- Closes the bottom of a tubular foot on an audio stand and stands on the floor.
- Datum: the floor. The tube's end is 13 mm above it.
- Tube: steel, 38 mm outside, bore 36.4 ±0.3 mm. The cap must stay in when the stand is lifted.
- Inside the tube, keep below 45 mm: a threaded rod can come down to there.
- Floor: hard and level; no cut steel may touch it.
- Loads: 243 N of weight, 25 N sideways at the floor.
- Quantity: 80,000 a year.

Polypropylene is enough here: the part is lightly loaded, and the material is tough and cheap to mould. The sole is flat and 32 mm across, so 243 N presses on the floor at only 0.3 MPa.

The pad is 8 mm high and widens to 36 mm. Above it a 5 mm rim, 38 mm across, seats the tube 13 mm off the floor, flush with its outside.

An 18 mm spigot ends at 31 mm, well below the rod. It is 35.6 mm across, which clears the smallest bore, and three ring ribs of 36.9 mm crush to grip whatever bore arrives. Their steep side faces the rim and resists pulling out.

The pad is cored from above to a 2.5 mm sole. That avoids a thick lump that would sink as it cools, and leaves the underside whole.

CAD program (CadQuery, mm):

```python
"""Floor cap."""

from math import radians, tan
import cadquery as cq

TUBE_D = 38
TUBE_WALL = 0.8  # cold-sized welded tube
TUBE_BORE = TUBE_D - 2 * TUBE_WALL
RIM_H = 5
WALL = 2.5
DRAFT = 1  # degrees
SPIGOT_D = 35.6  # between the ribs; clears the smallest bore and its weld bead
SPIGOT_BORE = 31.5  # at its narrow end
SPIGOT_L = 18
RIB_PITCH = 5  # ring ribs with a sawtooth section
RIB_GRIP = 0.5  # interference on the diameter; the ribs crush to suit a bore of +-0.3
RIB_LEAD = 1  # length of the flank that leads in
RIB_BACK = 0.1  # length of the flank that holds
ROOT_R = 0.7  # inside corners
PAD_H = 8
PAD_TOP_D = 36
PAD_SOLE_D = 32


def taper(height):
    """What the draft takes off a radius over this height."""
    return height * tan(radians(DRAFT))


def ribbed_ring(length=SPIGOT_L, bore=SPIGOT_BORE):
    """A rim on z = 0, and a spigot whose crush ribs grip the tube's bore."""
    top = RIM_H + length
    root, crest = SPIGOT_D / 2, (TUBE_BORE + RIB_GRIP) / 2
    profile = [(bore / 2, 0), (TUBE_D / 2 - taper(RIM_H), 0), (TUBE_D / 2, RIM_H), (root, RIM_H)]
    for z in range(RIM_H + RIB_PITCH, top, RIB_PITCH):
        profile += [(root, z - RIB_BACK), (crest, z), (root, z + RIB_LEAD)]
    profile += [(root, top), (bore / 2 + taper(top), top)]
    return cq.Workplane("XZ").polyline(profile).close().revolve(360, (0, 0), (0, 1))


cap = (
    cq.Workplane("XZ")
    .polyline([
        (0, 0), (PAD_SOLE_D / 2, 0), (PAD_TOP_D / 2, PAD_H),
        (SPIGOT_BORE / 2, PAD_H), (PAD_SOLE_D / 2 - WALL, WALL), (0, WALL),  # the pad is cored from above
    ])
    .close()
    .revolve(360, (0, 0), (0, 1))
    .edges("%CIRCLE")
    .edges(cq.selectors.RadiusNthSelector(0))
    .fillet(ROOT_R)
    .union(ribbed_ring().translate((0, 0, PAD_H)))
)

result = cap
```
